This conductor is the middle phase of a 225 A panelboard, with like conductors 53 mm to either side that must stay at least 19 away through air. Heights count from the middle breaker row. Insulators hold it at ±131 with 4.8 screws. Three branch straps lie on its front at 0 and ±76.2; each folds back over its own foot, which is tapped M5. The feeder's terminal is bolted on with one M10 at -200, and its heel bears on the conductor's end 12.5 below that. Some customers use two-hole crimped terminals, M10 at 30 pitch. Faults reach 17 kA peak. 3,000 a year.

A flat copper bar, 25 × 6, carries 225 / 150 = 1.5 A/mm². Beside an M10 hole 84 mm² is left, and the density rises to 2.7 over a short length. At 25 wide it leaves 28 of air to its neighbours.

In a fault they push it sideways with about 1.1 N/mm. Over the 262 between insulators that makes 9.4 N m, and since the bar bends edgewise, across its 25 width, the stress is only 15 MPa.

It is sawn from stock to 350.5, drilled and tinned, with no tool to pay for. The strap holes are plain, 5.5 wide: each strap hides its own foot from the front, so its screw comes from behind through the bar and into the strap's thread. The insulators' holes are the same size.

Two 11 mm holes at -200 and -170 take either kind of terminal, and the lower end is cut square for the heel.

CAD program (CadQuery, mm):

```python
"""Bus bar B."""

import cadquery as cq

PITCH, ROWS, BUS_Y = 25.4, 9, 48  # 1 in bolt-on breakers
SUPPORT_Y = 131
BUS_W = 25
BUS_T = 6
BUS_TOP, LUG_Y = 138, -200  # from the middle row
BAR_END, BAR_HOLE, BAR_PITCH = 12.5, 11, 30  # end of a 25 bar to DIN 43673, which also takes a two-hole crimp lug
BUS_BOTTOM, BAR_HOLES = LUG_Y - BAR_END, [(0, LUG_Y), (0, LUG_Y + BAR_PITCH)]
CLEAR_M5 = 5.5
SIDES = (1, -1)


def row_y(space):
    return BUS_Y + ((ROWS - 1) / 2 - (space - 1) // 2) * PITCH


def phase_rows(phase):
    return [row_y(2 * row + 1) for row in range(phase, ROWS, 3)]


def bus_holes(phase):
    """The plain and the tapped M5 holes of a bar; the middle bar's straps are screwed from behind."""
    supports, straps = [(0, side * SUPPORT_Y) for side in SIDES], [(0, y - BUS_Y) for y in phase_rows(phase)]
    return (supports + straps, []) if phase == 1 else (supports, straps)


phase = 1

plain, tapped = bus_holes(phase)
bar = (
    cq.Workplane("XY", origin=(0, BUS_BOTTOM, 0))
    .box(BUS_W, BUS_TOP - BUS_BOTTOM, BUS_T, centered=(True, False, False))
    .faces(">Z")
    .workplane(origin=(0, 0, 0))
    .tag("top")
    .pushPoints(plain)
    .hole(CLEAR_M5)
)
if tapped:
    bar = bar.workplaneFromTagged("top").pushPoints(tapped).hole(5)  # M5
bar = bar.workplaneFromTagged("top").pushPoints(BAR_HOLES).hole(BAR_HOLE)

result = bar
```
